A toy robot shuffles on eight small rollers, 800,000 a year, which must roll freely on a hard floor and then drag when a steel spring leaf is pressed onto them from above with about 1.3 N a foot. Each is fixed to a 2 mm knurled steel axle whose centre is 4 mm above the floor, and has 5.2 mm of length between a 2.4 mm shoulder on the axle and the carriage's wall. The next axle is 12 mm away, the carriage's keel and guards stand beside the rollers, as near as 4.5 mm to an axle's centre, and dust and household floors are the surroundings.

A hard plastic roller would slip on the floor just when it should hold. TPE grips both the floor and the leaf, and unlike vulcanised rubber it runs on an ordinary moulding machine with a short cycle, which matters at 800,000 a year.

The axle's height makes the roller 8 mm across, which leaves 4 mm to its neighbour and 0.5 mm to the keel and guards. It is 5 mm wide and so fills the length but for 0.2 mm, since a wide tread stands more firmly. Pushed up to the shoulder, it needs no gauge.

The bore is 1.9 mm on a 2 mm knurled axle. The stretched TPE and the knurl hold it without glue, and roller and axle turn together. Chamfers of 0.3 mm keep the edges from catching. The gate sits in a 0.6 mm deep hollow in one end face, so no stub touches the shoulder or the tread.

The part in build123d (millimetres):

```python
"""Roller."""

import functools
from build123d import *

ROLLER_D = 8
ROLLER_BORE = 1.9
ROLLER_WIDTH = 5
ROLLER_GATE_R = 2.4
GATE_DIMPLE = (2.4, 0.6)
Y = Vector(0, 1, 0)
Z = Vector(0, 0, 1)


class Pin(BasePartObject):
    """A plain round peg or hole along an axis."""

    def __init__(self, d, start, end, along=Y, mode=Mode.ADD):
        super().__init__(Solid.make_cylinder(d / 2, abs(end - start), Plane(along * start, z_dir=along * (end - start))), mode=mode)


@functools.cache
def make_roller():
    """Rubbery, so that it grips both the floor and the brake leaf. Drawn on end: the axle runs along z, and z = 0 is the face at its shoulder."""
    with BuildPart() as roller:
        Pin(ROLLER_D, 0, ROLLER_WIDTH, Z)
        chamfer(roller.edges().filter_by(GeomType.CIRCLE), 0.3)
        Pin(ROLLER_BORE, 0, ROLLER_WIDTH, Z, mode=Mode.SUBTRACT)
        with Locations((ROLLER_GATE_R, 0, 0)):
            Pin(1.6, 0, GATE_DIMPLE[1], Z, mode=Mode.SUBTRACT)
    return roller.part


result = make_roller()
```
